Every robot leaves with its serial number, mass, voltage and maker's address on the rear of the hull.

1. There must be room for ten lines of text 4 mm high, up to 25 characters each.
2. It goes on a flat, powder-coated aluminium panel. The free area is 130 mm high and 300 mm wide, below a row of switches and sockets.
3. The panel is part of a hull sealed to IP65, so nothing may pierce it.
4. Crews hose the robot down and brush past it with gloves and straps.
5. It must last outdoors from -20 to 69 °C.
6. Thirty a year, each with its own number.

Ten lines at 7 mm pitch need 70 mm of height, and 25 characters of about 2.6 mm need 65 mm of width. A plate 80 mm high and 72 mm wide holds both with a small margin.

It has no holes. The panel behind must stay whole, so the plate is bonded over its full back, 72 × 80 = 5,760 mm² less the corners.

One millimetre of aluminium 5052-H32 is stiff enough to handle flat and stands out little for a strap to catch. The corners are rounded to 3 mm for the same reason, since a sharp corner is where peeling starts. Panel and plate are both aluminium, so heat and cold don't work the bond.

The outline is laser-cut. That alone would leave the plate blank, so before it is bonded, a fibre laser engraves the ten lines, about 0.1 mm deep so that water and straps don't wear them off. This suits single numbers because no tool is tied to the text. The program leaves the text out, since it differs on every plate; the laser gets it as a list, with one entry for each serial number.

Laser-cutting leaves the front edges sharp, and gloves and straps brush past them. A chamfer mill therefore breaks them by 0.3 mm all round before the plate is engraved. The flat face that is left, 71.4 × 79.4 mm, still holds the text.

The part in CadQuery (millimetres):

```python
"""Type plate."""

import cadquery as cq

TYPE_PLATE = (72, 80, 1)
EDGE_BREAK = 0.3

wide, high, thick = TYPE_PLATE
result = (
    cq.Workplane("XY")
    .rect(wide, high)
    .extrude(thick)
    .edges("|Z")
    .fillet(3)
    .faces(">Z")
    .chamfer(EDGE_BREAK)  # the front, which is then engraved with each robot's own text
)
```
